- The bone of a doll's left arm: it joins a turning shoulder shaft to a fired-clay hand, inside a padded sleeve.
- Datum: the shoulder axis, at the middle of a 2.1 mm cross hole in the shaft's 6 mm end. The hole points down and leans 12.5 degrees to the back.
- Elbow: 45 mm below and 6 mm behind the datum.
- Forearm: level, pointing forward and 15 degrees inward.
- Hand: 10.5 g, with a 2.4 mm socket from 54 to 68.5 mm beyond the elbow.
- Load: a guest may push with 2 N at the fingertips, 93 mm from the elbow.
- The hand's final pose is adjusted by eye at assembly.
- Motion: 15 degrees with the shaft. Number needed: 40 a year.

The cross hole sets a 2 mm wire. The fingertips are 97 mm from where the wire leaves the shaft, so the worst push gives 2 × 97 = 194 N mm there, or 194 / 0.785 = 247 MPa. Hard-drawn stainless stands that, yet pliers can still bend it to set the hand. It will not rust under the padding.

The top end passes 4 mm beyond the shoulder axis. It comes out 1 mm past the far side of the 6 mm shaft, so solder can be seen on both sides.

From the hole the wire follows its lean to a slight bend 27 mm down, then drops straight for 18 mm. The elbow is therefore a plain 90 degree bend. Both bends have a 4 mm radius, twice the wire's thickness.

The forearm runs 68 mm from the elbow. That puts 14 mm of wire in the hand's socket, where 0.2 mm all round is left for cement.

The part in build123d (millimetres):

```python
"""Left arm wire."""

import math
from build123d import *

RIGHT, LEFT = 1, -1
ELBOW_X = {RIGHT: -22, LEFT: 6}  # from the shoulder axis
ELBOW_DROP = 45
FOREARM_YAW = 15
WRIST_AT = {RIGHT: 60, LEFT: 68}  # from the elbow
WIRE_D = 2
WIRE_BEND = 4
WIRE_KNEE = 27


def sin(a):
    return math.sin(math.radians(a))


def cos(a):
    return math.cos(math.radians(a))


FOREARM_WAY = (-cos(FOREARM_YAW), sin(FOREARM_YAW), 0)


def arm_path(side):
    knee, elbow = Vector(ELBOW_X[side], 0, -WIRE_KNEE), Vector(ELBOW_X[side], 0, -ELBOW_DROP)
    return [knee.normalized() * -4, knee, elbow, elbow + Vector(FOREARM_WAY) * WRIST_AT[side]]


points = arm_path(LEFT)
d = WIRE_D
radius = WIRE_BEND

with BuildPart() as wire:
    with BuildLine() as path:
        FilletPolyline(*points, radius=radius)
    with BuildSketch(Plane(points[0], z_dir=Vector(points[1]) - Vector(points[0]))):
        Circle(d / 2)
    sweep(path=path.line)

result = wire.part
```
